The last gear before a floor robot's brush roller sits fast on a knurled 4 mm steel shaft and turns at 1,000 rpm, driven by an acetal pinion of 13 teeth, module 0.8 and profile shift +0.3, which occupies heights 1.9 to 6.7 mm and whose axis is 15.6 mm away. A bronze bush ends at height 1.8 mm under it, the shaft's head, 6.2 mm across, occupies heights 5.4 to 6.4, and the case leaves a circle of 23 mm. It must pass on 0.22 N·m when the roller jams; yearly need 100,000.

At this distance the mate calls for 26 teeth, which halves the speed, and for a profile shift of -0.3 to match the pinion's +0.3. The gear measures 21.9 mm over its teeth and clears the case by about 0.5 mm.

I mould it in PA6. The pinion is acetal, and the unlike pair wears less than two acetal gears. Nylon is also tough enough to be pressed over a knurl without splitting: the bore is 3.94 mm for the 4 mm shaft, and more than 7 mm of material surrounds it up to the tooth roots.

The gear spans heights 2 to 6, so it runs 0.2 mm clear of the bush. A recess 6.6 mm wide and 0.6 mm deep takes the shaft's head, which also stops the gear when it is pressed on. The jam torque gives 0.22 / 0.0104 = 21 N at the teeth, spread over the full 4 mm.

The model, in build123d:

```python
"""Roller gear."""

import math
from build123d import *

DRAFT = 0.7
SHIFT = 0.3
SHAFT_D = 4
ROLLER_MODULE, ROLLER_TEETH = 0.8, (14, 44, 13, 26)  # pinion, idler, its pinion, drive gear
IDLER_ANGLE = 59


def polar(r, angle, centre=(0, 0)):
    return centre[0] + r * math.cos(math.radians(angle)), centre[1] + r * math.sin(math.radians(angle))


def outline(points):
    """A face through corners (x, y) or (x, y, radius)."""
    corners, ends = [Vector(*p[:2]) for p in points], []
    for k, (corner, point) in enumerate(zip(corners, points)):
        if len(point) < 3 or not point[2]:
            ends.append((corner, None, corner))
            continue
        back, on = (corners[k - 1] - corner).normalized(), (corners[(k + 1) % len(corners)] - corner).normalized()
        half = math.acos(back.dot(on)) / 2
        run, rise = point[2] / math.tan(half), point[2] / math.sin(half) - point[2]
        ends.append((corner + back * run, corner + (back + on).normalized() * rise, corner + on * run))
    edges = []
    for (start, middle, end), following in zip(ends, ends[1:] + ends[:1]):
        if middle is not None:
            edges.append(Edge.make_three_point_arc(start, middle, end))
        if (following[0] - end).length > 1e-6:
            edges.append(Edge.make_line(end, following[0]))
    face = Face(Wire(edges))
    return face if face.normal_at().Z > 0 else -face


def rect(x0, x1, y0, y1, r=0):
    return outline([(x0, y0, r), (x1, y0, r), (x1, y1, r), (x0, y1, r)])


def disc(at, d):
    return Pos(*at) * Face(Wire.make_circle(d / 2))


def discs(points, d):
    return [disc(at, d) for at in points]


def gear(module, teeth, shift, phase=0):
    """Involute teeth of 20 degrees, with a tooth on the angle phase and 0.16 modules of backlash to a pair."""
    pressure, pitch = math.radians(20), module * teeth / 2
    base, root, tip = pitch * math.cos(pressure), pitch - module * (1.25 - shift), pitch + module * (1 + shift)
    involute = lambda angle: math.tan(angle) - angle
    thick = (math.pi / 2 + 2 * shift * math.tan(pressure) - 0.08) / teeth + involute(pressure)
    half = lambda r: math.degrees(thick - involute(math.acos(min(base / r, 1))))
    flank = [root, max(pitch, (root + tip) / 2 - 0.2 * module), tip]
    edges = []
    for k in range(teeth):
        middle = phase + 360 * k / teeth
        rise, fall = [polar(r, middle - half(r)) for r in flank], [polar(r, middle + half(r)) for r in reversed(flank)]
        edges += [Edge.make_three_point_arc(*rise), Edge.make_line(rise[-1], fall[0]), Edge.make_three_point_arc(*fall)]
        edges.append(Edge.make_line(fall[-1], polar(root, middle + 360 / teeth - half(root))))
    return Face(Wire(edges))


def wheel_teeth(module, teeth, gap_at=0):
    return gear(module, teeth, -SHIFT, gap_at + 180 / teeth)


def edges_at(shape, z):
    return shape.edges().filter_by(lambda edge: all(abs((edge @ t).Z - z) < 1e-3 for t in (0, 0.5, 1)))


def rooted(solid, z, r):
    """The solid with a fillet all round its foot, where it stands on a floor at z."""
    box = solid.bounding_box()
    floor = Solid.extrude(Pos(0, 0, z) * rect(box.min.X - 3, box.max.X + 3, box.min.Y - 3, box.max.Y + 3), (0, 0, math.copysign(1, z - box.center().Z)))
    whole = (solid + floor).solid()
    return (whole.fillet(r, edges_at(whole, z).filter_by(lambda edge: solid.distance_to(edge @ 0.5) < 0.01)) - floor).solid()


def prism(face, z0, z1, draft=DRAFT, on=Plane.XY, edge=0, root=0):
    """The sketch at its size on z0, drawn in by the draft toward z1. Heights under 3 need none. Radii: edge on z1, root round the foot on z0."""
    solid = Solid.extrude(Pos(0, 0, z0) * face, (0, 0, z1 - z0))
    if draft and abs(z1 - z0) > 2.9:
        sides = [side for side in solid.faces() if abs(side.normal_at().Z) < 0.01]
        solid = solid.draft(sides, Plane((0, 0, z0), z_dir=(0, 0, z1 - z0)), draft)
    if edge:
        solid = solid.fillet(edge, edges_at(solid, z1))
    return on.location * (rooted(solid, z0, root) if root else solid)


def pad(faces, z0, z1, draft=DRAFT, on=Plane.XY, within=None, outside=None, mode=Mode.ADD, edge=0, root=0):
    solids = [prism(face, z0, z1, draft, on, edge, root) for face in (faces if isinstance(faces, list) else faces.faces())]
    if within:
        solids = [bit for solid in solids for bit in (solid & within).solids()]
    if outside:
        solids = [bit for solid in solids for bit in (solid - outside).solids()]
    add(solids, mode=mode)


def pocket(faces, z0, z1, draft=DRAFT, on=Plane.XY, within=None, edge=0):
    pad(faces, z0, z1, draft, on, within, mode=Mode.SUBTRACT, edge=edge)


def holes(points, d, z0, z1, on=Plane.XY):
    pocket(discs(points, d), z0, z1, 0, on)


with BuildPart() as part:
    pad(wheel_teeth(ROLLER_MODULE, ROLLER_TEETH[3], IDLER_ANGLE), 2, 6, 0)
    holes([(0, 0)], SHAFT_D - 0.06, 2, 6)
    holes([(0, 0)], 6.6, 5.4, 6)

result = part.part
```
